This plate carries the gear train of a miniature servo and closes the top of a 35 x 15 mm case section with 1.2 mm walls. From the output axis, 7.3 mm from one end, it holds two 1.5 mm gear pins at 7.75 and 14.35 mm and a motor at 20.5 mm. The motor has a 4 mm nose, 1.2 mm high, and two M1.6 screws 3.75 mm to each side. On the output axis sit a 4 x 7 x 2 mm ball bearing, its lower face 0.9 mm above the plate's underside, and below it a potentiometer with a 5.5 mm bush and screw ears 5.3 mm toward the motor, 3.9 mm each side, their upper faces 2.8 mm below the plate's underside. The lowest gear starts 2.1 mm above the underside. In the case section, the wall of the motor's bore lies under the farther pin and stops it level with the plate's underside. Four 1.6 mm case screws pass up through the plate's corners, 1.7 mm in from each side, into a cover with 1.1 mm walls. Tooth loads reach 47 N; centres must hold within 0.04 mm. The cover above meets the pins 1.95 mm before it seats. Yearly need: 30,000.

All the centre distances meet in this one piece, so it has to be stiff and accurately holed. I mould it in PA6-GF30, 1.8 mm thick, and ream the two pin holes and the motor's nose hole in one jig located on the bearing seat. Moulded holes alone wouldn't hold 0.04 mm.

The pin holes are 1.49 mm for a press fit. Raised collars lengthen them to about 2 mm and also serve as thrust faces for the gears. Under the nearer pin a small floor with a 0.8 mm vent sets its depth and lets the air out. The nose hole is 4.01 mm, and the bearing seat is 0.01 mm tight.

Ribs 2.6 mm high on top guide the cover before it reaches the pins at 1.95 mm. Short spigots below enter the case section with 0.1 mm a side, loose enough not to fight the reamed holes. Two bosses underneath take the potentiometer's screws.

The part in CadQuery (millimetres):

```python
"""Gear deck. The origin is on the output axis, 13.8 mm below the plate's underside; the motor lies toward -X."""

import cadquery as cq

CASE_L = 35
CASE_W = 15
CASE_R = 1
CASE_X1 = 7.3  # output axis to the near end wall
CASE_X0 = CASE_X1 - CASE_L
CASE_X = CASE_X1 - CASE_L / 2
DRAFT = 1
WALL = 1.1
RIB = 0.8
PLAY = 0.05  # at thrust faces
SPIGOT_PLAY = 0.1  # a side; the pins, the bearings and the motor do the centring
GAP = 0.2  # between faces that pass each other
LEAD_IN = 0.3
DECK_Z = 13.8
COVER_Z = 15.6
SPIGOT_H, SPIGOT_DRAFT = 0.8, 5
GUIDE_H, GUIDE_L = 2.6, 12  # the ribs of the deck lead the top cover before the gear pins reach it
CASE_SCREW_INSET = 1.7
CASE_SCREW_HOLE = 1.8
CASE_SCREW_PILOT = 1.25
CASE_SCREWS = [(CASE_X + sx * (CASE_L / 2 - CASE_SCREW_INSET), sy * (CASE_W / 2 - CASE_SCREW_INSET)) for sx in (-1, 1) for sy in (-1, 1)]
WHEEL_2_MODULE, PINION_1_COUNT, WHEEL_2_COUNT = 0.3, 12, 32
OUTPUT_WHEEL_MODULE, PINION_4_COUNT, OUTPUT_WHEEL_COUNT = 0.5, 8, 23
PIN_B_X = -OUTPUT_WHEEL_MODULE * (PINION_4_COUNT + OUTPUT_WHEEL_COUNT) / 2
PIN_A_X = PIN_B_X - WHEEL_2_MODULE * (PINION_1_COUNT + WHEEL_2_COUNT) / 2
MOTOR_X = PIN_A_X - 6.15  # the shifted first mesh stands a little wider than its pitch circles
FACE_1 = 0.8
GEAR_GAP = 6 * PLAY  # between gears that pass each other: twice the end float on a pin, which has three thrust faces
WHEEL_1_Z = COVER_Z + GEAR_GAP
WHEEL_2_Z = WHEEL_1_Z + FACE_1 + GEAR_GAP
PIN_D = 1.5
PIN_CHAMFER = 0.15
PIN_BOSS_R = 2
PIN_PRESS = 0.01
PIN_VENT_D = 0.8
GEAR_COLLAR_R = 1.35
LOWER_BEARING_OUTSIDE, LOWER_BEARING_WIDTH = 7, 2
LOWER_BEARING_Z = WHEEL_2_Z - GEAR_GAP - LOWER_BEARING_WIDTH
SEAT_PRESS = 0.01
MOTOR_SCREW_YS = (-3.75, 3.75)
MOTOR_NOSE_HOLE = 4.01
PROFILE_WALL = 1.2
POT_Z = DECK_Z
POT_H = 3.6
POT_BUSH_D = 5.5
POT_EARS, POT_EAR_R, POT_EAR_T = [(-5.3, -3.9), (-5.3, 3.9)], 1.7, 0.8
LIP_L, END_LIP_W = 1.5, 6


def level(z):
    return cq.Workplane("XY", origin=(0, 0, z))


def cones(points, z, bottom_r, top_r, height):
    """Upright cones that stand on the level z."""
    return level(z).pushPoints(points).eachpoint(cq.Solid.makeCone(bottom_r, top_r, height))


def spigots(z, wall, length):
    """Ribs that lie against the inside of three walls of the next section of the case, all but the one at the motor's end."""
    return (
        level(z)
        .pushPoints([(PIN_A_X + LIP_L, side * (CASE_W / 2 - wall - SPIGOT_PLAY - RIB / 2)) for side in (-1, 1)])
        .rect(length, RIB)
        .pushPoints([(CASE_X1 - wall - SPIGOT_PLAY - RIB / 2, 0)])
        .rect(RIB, END_LIP_W)
    )


seat_r = (LOWER_BEARING_OUTSIDE - SEAT_PRESS) / 2
seat_top = LOWER_BEARING_Z + LOWER_BEARING_WIDTH
ear_z = POT_Z - POT_H + POT_EAR_T

case_outline = cq.Sketch().rect(CASE_L, CASE_W).vertices().fillet(CASE_R)
deck = level(DECK_Z).center(CASE_X, 0).placeSketch(case_outline).extrude(COVER_Z - DECK_Z, taper=3 * DRAFT)

# Ribs with a lead-in that guide the top cover, and spigots into the middle case
guides = (
    spigots(COVER_Z, WALL, GUIDE_L)
    .pushPoints([(CASE_X0 + WALL + SPIGOT_PLAY + RIB / 2, 0)])
    .rect(RIB, END_LIP_W)
    .extrude(GUIDE_H, taper=DRAFT)
    .faces(">Z")
    .edges("<X or >X or <Y or >Y")
    .chamfer(LEAD_IN)
)
deck = deck.union(guides)
deck = deck.union(spigots(DECK_Z, PROFILE_WALL, END_LIP_W).extrude(-SPIGOT_H, taper=SPIGOT_DRAFT))

# Screw bosses for the potentiometer
deck = deck.union(cones(POT_EARS, ear_z, POT_EAR_R - 2 * PLAY, POT_EAR_R - PLAY, POT_Z - ear_z))
deck = deck.cut(level(ear_z).pushPoints(POT_EARS).circle(CASE_SCREW_PILOT / 2).extrude(COVER_Z - ear_z))

# Seat for the MR74 bearing
deck = deck.union(level(COVER_Z).circle(seat_r + RIB).extrude(seat_top - COVER_Z))
seat = (
    cq.Workplane("XZ")
    .polyline([
        (0, POT_Z), (POT_BUSH_D / 2 + PLAY, POT_Z), (POT_BUSH_D / 2 + PLAY, LOWER_BEARING_Z), (seat_r, LOWER_BEARING_Z),
        (seat_r, seat_top - LEAD_IN), (seat_r + GAP, seat_top), (0, seat_top),
    ])
    .close()
    .revolve(360, (0, 0, 0), (0, 1, 0))
)
deck = deck.cut(seat)

# Thrust bosses and press holes for the gear pins: pin A stops on the wall of the motor's bore, pin B on a vented floor of its own
pins = [(PIN_A_X, 0), (PIN_B_X, 0)]
deck = deck.union(cones([(PIN_B_X, 0)], DECK_Z - RIB, GEAR_COLLAR_R, PIN_BOSS_R, RIB))
deck = deck.cut(level(DECK_Z - RIB).pushPoints([(PIN_B_X, 0)]).circle(PIN_VENT_D / 2).extrude(RIB))
deck = deck.union(level(DECK_Z).pushPoints(pins).circle(GEAR_COLLAR_R).extrude(WHEEL_1_Z - PLAY - DECK_Z))
deck = deck.cut(level(DECK_Z).pushPoints(pins).circle((PIN_D - PIN_PRESS) / 2).extrude(WHEEL_1_Z - DECK_Z))
deck = deck.cut(cones(pins, WHEEL_1_Z - PLAY - PIN_CHAMFER, (PIN_D - PIN_PRESS) / 2, PIN_D / 2 + PIN_CHAMFER, PIN_CHAMFER))

# The motor is centred by its nose, and drawn against the underside by two screws
deck = deck.cut(cones([(MOTOR_X, 0)], DECK_Z, MOTOR_NOSE_HOLE / 2 + GAP, MOTOR_NOSE_HOLE / 2, GAP))
holes = (
    level(DECK_Z)
    .pushPoints([(MOTOR_X, 0)])
    .circle(MOTOR_NOSE_HOLE / 2)
    .pushPoints(CASE_SCREWS + [(MOTOR_X, y) for y in MOTOR_SCREW_YS])
    .circle(CASE_SCREW_HOLE / 2)
    .extrude(COVER_Z - DECK_Z)
)
deck = deck.cut(holes)

result = deck
```
